- Two thin ball bearings carry a wheel drum round a fixed motor housing. This part keeps their inner rings apart.
- Housing: 84.96 mm diameter; the part slides on over it.
- Inner rings: 85 mm bore, 93 mm outside.
- Outer rings: they bear on a shoulder in the drum that is 42 mm long and 105 mm in bore. The drum turns.
- A plate clamps the inner rings and this part endways with 4.5 kN.
- No end force may pass through the balls, neither from the clamp nor while the drum is put on or pulled off.
- Greased, sealed space.
- 20 a year.

The clamp's force must go from inner ring to inner ring, so the spacer has to match the drum's shoulder: 42 mm. If it were shorter, the clamp would load the balls. I turn it from 6061 tube, part it off and face it to the measured length of its own drum's shoulder.

The drum goes on by a push with a tube that bears on both rings of the nearer bearing. The spacer passes the inner ring's share on to the other inner ring, and the outer ring's share moves the drum and its seal. A push on the inner ring alone would drag the drum along through the balls. Pulling off misses the need: the drum drags the inner rings along through the balls, and no spacer can prevent that. The rings have 0.04 mm of room on the housing, so the drum should come off by hand. If it takes a puller or a hammer, fit new bearings.

The bore is 85.2 mm and slides freely over the housing. The outside is 92 mm, inside the rings' 93, so nothing touches the turning side. Chamfers narrow the end faces to 86.8 and 91.4 mm, about 640 mm². There 4.5 kN gives 7 MPa, so aluminium is ample. The larger chamfers are in the bore and help the spacer on to the housing.

CAD program (CadQuery, mm):

```python
"""Bearing spacer. It stands between the inner rings, and carries the clamp's force, and the inner rings' share of the push that puts the drum on, past the balls."""

import cadquery as cq

SLIP = 0.1
WHEEL_BEARING = (85, 110, 13)
INNER_SHOULDER = 92
WHEEL_BEARING_Z = (30, 85)

SPACER_Z = (WHEEL_BEARING_Z[0] + WHEEL_BEARING[2], WHEEL_BEARING_Z[1])
SPACER_BORE = WHEEL_BEARING[0] + 2 * SLIP

result = (
    cq.Workplane("XY", origin=(0, 0, SPACER_Z[0]))
    .circle(INNER_SHOULDER / 2)
    .circle(SPACER_BORE / 2)
    .extrude(SPACER_Z[1] - SPACER_Z[0])
    .edges("%CIRCLE")
    .edges(cq.selectors.RadiusNthSelector(0))
    .chamfer(0.8)
    .edges("%CIRCLE")
    .edges(cq.selectors.RadiusNthSelector(-1))
    .chamfer(0.3)
)
```
